Four of these hold up the deck of a robot's pedestal, so 6,000 are needed a year. Each stands between a 12 mm foot plate, 150 mm square, and the deck, whose facing surfaces are 293 mm apart; two rails 80 mm square meet neighbouring sides of it directly under the deck. Foot, deck and rails are mild steel and become one frame with the leg, which may close it at both ends. One leg carries 1 kN of weight, 2.6 kN up or down when the robot tips, and 1.25 kN sideways when it brakes its swing. The frame is painted and stands indoors.

The sideways load governs. Below the rails the leg is free over 293 − 80 = 213 mm, so it bends with 1,250 × 0.213 = 266 Nm. A square tube 80 × 80 × 4 mm has, with its rounded corners, a section modulus of about 28,300 mm³, which gives 9 to 13 MPa, depending on the load's direction. The section is there for stiffness, and its width matches the rails, so their faces meet flush for the welds.

S235 tube is stock material and welds to the mild steel round it. Two square saw cuts give the 293 mm length; nothing else needs machining except a 6 mm hole through one wall, 60 mm above the lower end. It lets hot air out while the last seam closes the tube. Without it, the pressure would blow through the molten weld.

The model, in FreeCAD:

```python
"""Pedestal leg."""

import FreeCAD as App
import Part
from FreeCAD import Vector

PEDESTAL_H = 330
PEDESTAL_TUBE, PEDESTAL_WALL = 80, 4
PEDESTAL_TOP_THICKNESS = 25
PEDESTAL_FOOT_THICKNESS = 12
PEDESTAL_LEG_LENGTH = PEDESTAL_H - PEDESTAL_TOP_THICKNESS - PEDESTAL_FOOT_THICKNESS
PEDESTAL_LEG_R = 6
VENT_D, VENT_DEPTH, VENT_Z = 6, 6, 60


def bar(w, h, length, r):
    """Sawn stock along z, with rounded corners."""
    box = Part.makeBox(w, h, length, Vector(-w / 2, -h / 2, 0))
    upright = [e for e in box.Edges if e.BoundBox.ZLength > length / 2]
    return box.makeFillet(r, upright)


outside = bar(PEDESTAL_TUBE, PEDESTAL_TUBE, PEDESTAL_LEG_LENGTH, PEDESTAL_LEG_R)
w = PEDESTAL_TUBE - 2 * PEDESTAL_WALL
inside = bar(w, w, PEDESTAL_LEG_LENGTH, PEDESTAL_LEG_R - PEDESTAL_WALL)
vent = Part.makeCylinder(VENT_D / 2, VENT_DEPTH, Vector(0, -PEDESTAL_TUBE / 2, VENT_Z), Vector(0, 1, 0))

result = outside.cut(inside).cut(vent)
Part.show(result)
```
